A belt turns a hollow drive shaft in a robot's elbow. This part holds the bearing at the shaft's belt end and lets cables past. Sizes along the shaft are from the housing's seat face.

- Housing: 100 mm bore behind the face, a 122 mm recess in front, four M4 threads on a 110 circle at 60°, 120°, 240° and 300° from the motor's direction.
- Bearing 6809: 58 outside, 7 wide, from 2 mm in front of the face to 5 behind it. Its inner ring is tight on the shaft; the outer must be free to shift 0.5 mm.
- The belt runs 8 mm in front of the face. Another part starts 8 mm behind it.
- Belt load: 250 N sideways.
- Three leads, 5 to 6 mm thick, with plugs up to 15 mm across, must pass toward the motor, within 15 mm either side of the shaft-to-motor line, so that the belt can be changed over them. A split rubber seal is then pressed into the opening round the leads, and keeps them off its edges.
- 200 a year.

Everything but the cable opening and the four screw holes is round about one axis, so I turn the plate from 6061 bar. The bearing seat and the locating spigot are cut in the same clamping and run true to each other.

The spigot is 100 mm across, 0.04 under, and 6 long. The flange is 120 across and 5 thick, which leaves 3 mm to the belt. Four M4 screws hold it, and their grip takes the 250 N: at 2 kN each and a friction of 0.15 it holds 4 × 2000 × 0.15 = 1200 N. The spigot is loose by 0.04, and only centres the plate.

The bearing sits in a 58 mm bore with a 2.5 mm lip in front. The lip stands 0.5 mm clear of the outer ring, so the ring can shift as the shaft warms.

A milled slot, 30 × 16 mm, passes the 15 mm plugs. It is centred 39.5 mm from the axis, which leaves 2.5 mm of metal beside the bearing and about 1.9 at the spigot's edge. That is thin, but the slot can't be narrower for those plugs.

The part in CadQuery (millimetres):

```python
"""Bearing plate. z runs along the shaft, away from the belt, and the housing's seat face is at z = 97; x points to the motor."""

import math
import cadquery as cq

CLEARANCE = {3: 3.4, 4: 4.5, 5: 5.5, 6: 6.6, 8: 9, 10: 11}
FIT = 0.04  # off the spigot's diameter
FLOAT = 0.5  # the end room of the bearing's outer ring
LEAD = 0.6


def ring(pcd, angles):
    """Places on a bolt circle, at their angles."""
    return [(pcd / 2 * math.cos(math.radians(a)), pcd / 2 * math.sin(math.radians(a))) for a in angles]


PLATE_AT = 97
PLATE_HOLES = ring(110, (60, 120, 240, 300))
J4_BEARING_AT = 95
PLATE_R = 100 / 2
BEARING_PLATE_OUT = [(PLATE_R - LEAD, 103), (PLATE_R - FIT / 2, 103 - LEAD), (PLATE_R - FIT / 2, PLATE_AT), (PLATE_R + 10, PLATE_AT), (PLATE_R + 10, 92)]
BEARING_PLATE_IN = [(29.5, 103), (29, 102.5), (29, J4_BEARING_AT - FLOAT), (27, J4_BEARING_AT - FLOAT), (27, 92)]
PLATE_ENTRY, PLATE_ENTRY_SLOT = cq.Plane((39.5, 0, 92), (0, 1, 0), (0, 0, 1)), (30, 16)

plate = (
    cq.Workplane("XZ")
    .polyline(BEARING_PLATE_OUT + BEARING_PLATE_IN[::-1])
    .close()
    .revolve(360, (0, 0), (0, 1))
)
entry = cq.Workplane(PLATE_ENTRY).slot2D(*PLATE_ENTRY_SLOT).extrude(11)
holes = (
    cq.Workplane("XY", origin=(0, 0, 92))
    .pushPoints(PLATE_HOLES)
    .circle(CLEARANCE[4] / 2)
    .extrude(PLATE_AT - 92)
)

result = plate.cut(entry).cut(holes)
```
